This part joins a drone's motor to the end of its arm. x runs outward from the rotor's axis, z up from the arm's axis.

- Arm: carbon tube, 25 mm outside, 23 inside, ending at x = -29.
- Motor: foot 44 mm across at z = -2, with four M3 threads 4.5 mm deep on a 25 mm circle, at 45° to the arm. M3 x 8 screws from below. Its bell, 47 mm across, turns from z = 5 up.
- Three 2.2 mm phase wires leave the foot 15 mm from the axis, square to the arm.
- Below, a cap with a 47 mm bore and 50 mm outside meets the mount at z = -6. Two M2.5 screws hold it, at z = -9.5, 140° and 220° from outward. Toward the arm its wall has a notch 21 mm wide, open from the rim down to z = -13.2.
- Two 3.5 mm leads and one of 1.6 mm run from the tube into the cap, through insulating sleeving 8.9 mm outside. The phase wires have the same sleeving where they pass the mount.
- Loads at the rotor: 25 N up, 56 N down.
- 900 a year.

Socket, motor plate and cap seat must stay true to each other, so they are one piece, milled from 6061.

The tube is bonded into a socket 26 mm deep with 2 mm of wall, which has an M2 thread for a screw that pins the tube. The motor plate is 50 mm across. In the middle it is 3.5 mm thick, so that M3 x 8 screws use the full 4.5 mm of the motor's threads.

Below the plate a ring of 46.8 mm centres the cap. Its 2.9 mm wall takes the cap's screws.

The leads pass from the socket into this ring through a 9 mm hole, 7.5 mm below the arm's axis, in a solid block 18 mm wide. A second 9 mm hole in the plate takes the phase wires.

The neck behind the plate carries 56 N x 25.5 mm = 1.4 N m. Counting only the 4 mm plate beside the hole, that is 26 MPa.

The part in build123d (millimetres):

```python
"""Motor mount."""

from math import cos, radians, sin, tan
from build123d import *

EDGE = 0.5
MILL_R, FINE_R = 3.3, 1.7  # inside corners of milled outlines
CLEAR = {1.6: 1.8, 2.5: 2.7, 3: 3.4}
SOCKET_D, SOCKET_BORE = 29.2, 25.1  # takes a bonded 25 x 23 tube
SOCKET_TAP = 2
POD_D = 50
POD_TOP = -2
POD_SEAM = -6
MOUNT_END, MOUNT_FLOOR, MOUNT_BACK, MOUNT_SCREW = -55, -29, -25.5, -44
KEEL_START, KEEL_DROP, KEEL_D = -47, 4.5, 28.6
SPIGOT_D, SPIGOT_BORE, SPIGOT_LOW, CEILING = 46.8, 41, -13, -5.5
DUCT_HALF, DUCT_D, DUCT_Z, DUCT_L = 9, 9, -7.5, 10  # wire way from the tube into the cap
PHASE_HOLE_D, PHASE_HOLE_R, PHASE_ANGLE, SHAFT_HOLE_D = DUCT_D, 15, 90, 10
CAP_SCREW_Z = -9.5
CAP_SCREWS = (140, 220)
MOTOR_PCD = 25
UP = (Align.CENTER, Align.CENTER, Align.MIN)
DOWN = (Align.CENTER, Align.CENTER, Align.MAX)


def polar(radius, angle, aside=0):
    a = radians(angle)
    return radius * cos(a) - aside * sin(a), radius * sin(a) + aside * cos(a)


def half_section(points, plane=Plane.XZ):
    with BuildSketch(plane) as section:
        Polygon(*points, align=None)
    return section.sketch


def drill_point(d):
    return d / 2 / tan(radians(59))


def blind_hole(d, depth):
    """What a drill takes out, from z = 0 downward."""
    with BuildPart() as hole:
        revolve(half_section([(0, 0), (0, -depth - drill_point(d)), (d / 2, -depth), (d / 2, 0)]), Axis.Z)
    return hole.part


MOTOR_HOLES = [polar(MOTOR_PCD / 2, a) for a in (45, 135, 225, 315)]


def mount_plan():
    """The motor plate, joined to the socket's back by a neck."""
    with BuildSketch() as plan:
        Circle(POD_D / 2)
        Rectangle(-MOUNT_BACK, SOCKET_D, align=(Align.MAX, Align.CENTER))
        fillet([v for v in plan.vertices() if MOUNT_BACK + 1 < v.X < 0], MILL_R)
    return plan.sketch


def spigot_plan():
    """The cap's spigot, and the wire duct that joins it to the socket's back."""
    with BuildSketch() as plan:
        Circle(SPIGOT_D / 2)
        Rectangle(-MOUNT_BACK, 2 * DUCT_HALF, align=(Align.MAX, Align.CENTER))
        with Locations((MOUNT_BACK, 0)):
            Rectangle(1, 2 * (DUCT_HALF + FINE_R + 0.3), align=(Align.MAX, Align.CENTER))
        fillet([v for v in plan.vertices() if abs(abs(v.Y) - DUCT_HALF) < 0.01], FINE_R)
    return plan.sketch


r, bore = SOCKET_D / 2, SOCKET_BORE / 2
with BuildPart() as mount:
    revolve(half_section([(MOUNT_END, 0), (MOUNT_BACK, 0), (MOUNT_BACK, r), (MOUNT_END + EDGE, r), (MOUNT_END, r - EDGE)], Plane.XY), Axis.X)
    with BuildSketch(Plane.YZ.offset(KEEL_START)):  # the keel slopes down toward the cap
        Circle(KEEL_D / 2)
    with BuildSketch(Plane.YZ.offset(MOUNT_BACK)):
        with Locations((0, -KEEL_DROP)):
            Circle(KEEL_D / 2)
    loft()
    with BuildSketch(Plane.XY.offset(POD_SEAM)):
        add(mount_plan())
    extrude(amount=POD_TOP - POD_SEAM)
    with BuildSketch(Plane.XY.offset(POD_SEAM)):
        add(spigot_plan())
    extrude(amount=SPIGOT_LOW - POD_SEAM)
    with Locations((0, 0, CEILING)):
        Cylinder(SPIGOT_BORE / 2, 20, align=DOWN, mode=Mode.SUBTRACT)
    revolve(half_section([(MOUNT_END, 0), (MOUNT_FLOOR, 0), (MOUNT_FLOOR, bore), (MOUNT_END + EDGE, bore), (MOUNT_END, bore + EDGE)], Plane.XY), Axis.X, mode=Mode.SUBTRACT)
    with Locations(Location((MOUNT_FLOOR, 0, DUCT_Z), (0, -90, 0))):
        add(blind_hole(DUCT_D, DUCT_L), mode=Mode.SUBTRACT)
    with BuildSketch(Plane.XY.offset(POD_TOP)):
        Circle(SHAFT_HOLE_D / 2)
        with Locations(*MOTOR_HOLES):
            Circle(CLEAR[3] / 2)
        with Locations(polar(PHASE_HOLE_R, PHASE_ANGLE)):
            Circle(PHASE_HOLE_D / 2)
    extrude(amount=CEILING - POD_TOP, mode=Mode.SUBTRACT)
    with Locations((MOUNT_SCREW, 0, 0)):
        Cylinder(SOCKET_TAP / 2, SOCKET_D, align=UP, mode=Mode.SUBTRACT)
    for angle in CAP_SCREWS:
        with BuildSketch(Plane((0, 0, CAP_SCREW_Z), z_dir=(*polar(1, angle), 0))):
            Circle(2.5 / 2)
        extrude(amount=POD_D / 2, mode=Mode.SUBTRACT)

result = mount.part
```
